Farm workers lift a 14 kg battery out of a drone many times a day, one-handed and often in gloves. The pack needs a carrying handle on its lid.

The lid's top is flat plastic, 2.5 mm thick, with two 5.5 mm holes 224 mm apart on its centre line. M5 bolts go through them, with nuts inside. The handle is fitted before the lid is closed. Count on a jerk of twice the weight, about 280 N, pulled upward by a hand 90 mm wide. The pack stands in sun and rain, so bare metal that gets hot is unwelcome. We build 20,000 a year.

The hand pulls up over 90 mm and the bolts hold at 224 mm, so the handle is an arch that runs in sloping lines from the hand's edges to the feet. The slopes then work mostly in tension. Bending is greatest in the middle: 280 x 92 / 8 = 3,220 N mm, and over a section of 26 x 4.5 mm, less its taper and rounded edges, that is 42 MPa. Glass-filled nylon holds this, and it stays comfortable in the sun.

The middle stands 33 mm clear of the lid, room for a gloved hand. The 26 mm width spreads the weight over the fingers, and large radii of about 130 mm lead into the slopes. The feet are flat, 4.5 mm thick, with a 5.5 mm hole each. Square long edges would press into the fingers at every lift, so the strap's are rounded to 1.5 mm.

It is moulded lying on its side, so the space under the arch needs no slide. The strap tapers 0.6° from its middle to both edges for release. The two bolt holes run across the mould's draw, so they are drilled afterwards.

The part in CadQuery (millimetres):

```python
"""Battery handle."""

import math
import cadquery as cq

HANDLE_X = 112


def both_sides(half):
    return [*half, *((-p[0], *p[1:]) for p in reversed(half))]


def outline(points):
    """A polygon sketch; a corner's third number is its own radius."""
    corners = [p[:2] for p in points]
    sketch = cq.Sketch().polygon([*corners, corners[0]])
    for x, y, *radius in points:
        if radius:
            corner = cq.selectors.NearestToPointSelector((x, y, 0))
            sketch = sketch.reset().vertices(corner).fillet(radius[0])
    return sketch.reset()


def inset(points, distance):
    """The points of a counter-clockwise outline moved inward, with rounded corners kept concentric."""
    corners = [cq.Vector(*p[:2]) for p in points]
    moved = []
    for i, (x, y, *radius) in enumerate(points):
        before = (corners[i] - corners[i - 1]).normalized()
        after = (corners[(i + 1) % len(corners)] - corners[i]).normalized()
        scale = distance / (1 + before.dot(after))
        turn = math.copysign(1, before.cross(after).z)
        moved.append((
            x - scale * (before.y + after.y),
            y + scale * (before.x + after.x),
            *(r - turn * distance for r in radius),
        ))
    return moved


def drafted(points, plane, height, draft=1):
    """A prism that narrows from start to end."""
    end = inset(points, height * math.tan(math.radians(draft)))
    return (
        cq.Workplane(plane)
        .placeSketch(outline(points), outline(end).moved(cq.Location((0, 0, height))))
        .loft(ruled=True)
    )


HANDLE_HOLES = [(x, 0) for x in (-HANDLE_X, HANDLE_X)]
drilled = True

arch = both_sides([(46, 33, 130), (HANDLE_X - 10, 0, 12), (HANDLE_X + 10, 0), (HANDLE_X + 10, 4.5), (HANDLE_X - 9, 4.5, 8), (47.2, 37.5, 134.5)])
handle = (
    drafted(arch, "XZ", 13, 0.6)  # its normal points to -y
    .faces("<Y")
    .edges()
    .fillet(1.5)  # kind to the fingers
    .mirror("XZ", union=True)
)
if drilled:
    holes = cq.Workplane("XY", origin=(0, 0, 4.5)).pushPoints(HANDLE_HOLES).circle(5.5 / 2).extrude(-5.5)
    handle = handle.cut(holes)

result = handle
```
